A drone's wing comes apart at half span, and the inner panel needs an end that receives the outer one. Positions are from the main spar's axis. The section is a NACA 2513 of 316 mm chord, its nose 118 mm ahead and its chord line 6 mm below; the plastic skins are 1 mm thick. The spar is a 30 mm carbon tube. It passes 1.4° off square, because the outer panel droops, and the skins must be free to grow along it in the sun.

The outer panel brings a 14 × 4 mm tongue 55 mm ahead and 2 mm below, and a 6 mm pin 110 mm behind and 1 mm below. A screw holds the tongue in a nylon block that is glued to the rib's inboard face. An 18 × 9 mm socket is fixed 50 mm behind, level with the axis. The pin takes the outer panel's twist, about 6 N m. Eighty a year.

The spars carry the lift, so this rib has to hold the section's shape and take the twist. At the pin that is 6 / 0.110 = 55 N. Birch plywood 6 mm thick, cut by laser, gives the pin enough bearing length and bonds to both skins.

Three fits decide how the panels go together. The spar's hole is 30.3 mm, so the rib slides along the tube in spite of the 1.4°. About 4 mm of wood remains above and below it. The pin's hole is a slot, close in height but 1.2 mm longer fore and aft. It stops the twist without fighting the spar over the distance between them. The tongue's window has about 0.6 mm of room all round, since the tongue only keeps the panel on.

The socket's window is close, because the socket is bonded in. Two more windows lighten the rib and leave rims of about 4 mm along the skins.

CAD program (CadQuery, mm):

```python
"""Joint rib. x points aft and y up; the origin lies on the chord line, 6 mm below the spar's axis."""

import math
import cadquery as cq

SKIN = 1.0
GLUE = 0.1
BOND = 0.18
END_RIB = 6


class Foil:
    def __init__(self, nose, chord, thick, camber, edge=0.5):
        self.nose = nose
        self.chord = chord
        self.thick = thick
        self.camber = camber
        self.edge = edge  # half the thickness of the trailing edge


JOINT_FOIL = Foil(-118, 316, 0.13, 0.02)
MAIN_SPAR = (0, 6, 30, 28)
SPAR_SLIDE = 0.2
RIB_WALL = 5.5
JOINT_LOCK = (-55, 4)
JOINT_PLUG = (50, 6)
JOINT_PIN = (110, 5)
JOINT_WINDOWS = [(-102, -74), (67, 99)]
TONGUE = (14, 4, 22)
TONGUE_PLAY = 0.4
PIN_D = 6
PIN_SLOT = 1.2
SIGNAL_PLUG = (18, 9)


def steps(start, end, count):
    return [start + (end - start) * k / count for k in range(count + 1)]


def foil_height(foil, u, side):
    half = 5 * foil.thick * (0.2969 * math.sqrt(u) - 0.126 * u - 0.3516 * u**2 + 0.2843 * u**3 - 0.1036 * u**4)
    return foil.chord * (side * half + 4 * foil.camber * u * (1 - u)) + side * foil.edge * u


def height(foil, y, side):
    """The upper or lower surface at y; side 0 is the mean line."""
    return foil_height(foil, (y - foil.nose) / foil.chord, side)


def foil_point(foil, s, side, inset):
    a, b = (s - 1e-5) ** 2, (s + 1e-5) ** 2
    way = cq.Vector((b - a) * foil.chord, foil_height(foil, b, side) - foil_height(foil, a, side)).normalized()
    return cq.Vector(foil.nose + s * s * foil.chord, foil_height(foil, s * s, side)) + cq.Vector(way.y, -way.x) * (side * inset)


def last(holds):
    low, high = 0.55, 1.0
    for _ in range(24):
        low, high = ((low + high) / 2, high) if holds((low + high) / 2) else (low, (low + high) / 2)
    return low


def section(foil, inset, edge, start, count=14):
    """The whole section, cut off where the trailing edge is as thin as edge."""
    end = last(lambda s: foil_point(foil, s, 1, inset).y - foil_point(foil, s, -1, inset).y > edge)
    top, bottom = ([foil_point(foil, s, side, inset) for s in steps(start, end, count)] for side in (1, -1))
    knots = list(range(count + 1))
    return cq.Wire.assembleEdges([
        cq.Edge.makeSpline(top, parameters=knots),
        cq.Edge.makeLine(top[-1], bottom[-1]),
        cq.Edge.makeSpline(bottom, parameters=knots),
        cq.Edge.makeLine(bottom[0], top[0]),
    ])


def rib_window(foil, ends, wall, thick):
    points = [(y, height(foil, y, side) - side * wall) for side in (-1, 1) for y in ends[::-side]]
    shortest = min(math.dist(a, b) for a, b in zip(points, points[1:] + points[:1]))
    return cq.Workplane("XY").polyline(points).close().extrude(thick).edges("|Z").fillet(min(0.4 * shortest, 8))


def make_joint_rib():
    y, z, d, _ = MAIN_SPAR
    pin_d = PIN_D + 1.5 * GLUE
    room = 2 * TONGUE_PLAY + 0.4
    rib = (
        cq.Workplane("XY")
        .add(section(JOINT_FOIL, SKIN + BOND, 3, 0.09))
        .toPending()
        .moveTo(y, z)
        .circle((d + SPAR_SLIDE + GLUE) / 2)
        .moveTo(*JOINT_LOCK)
        .rect(TONGUE[0] + room, TONGUE[1] + room)
        .moveTo(*JOINT_PLUG)
        .rect(SIGNAL_PLUG[0] + 2 * GLUE, SIGNAL_PLUG[1] + 2 * GLUE)
        .moveTo(*JOINT_PIN)
        .slot2D(PIN_SLOT + pin_d, pin_d)
        .extrude(END_RIB)
    )
    for ends in JOINT_WINDOWS:
        rib = rib.cut(rib_window(JOINT_FOIL, ends, RIB_WALL, END_RIB))
    return rib.translate((0, 0, -END_RIB / 2))


result = make_joint_rib()
```
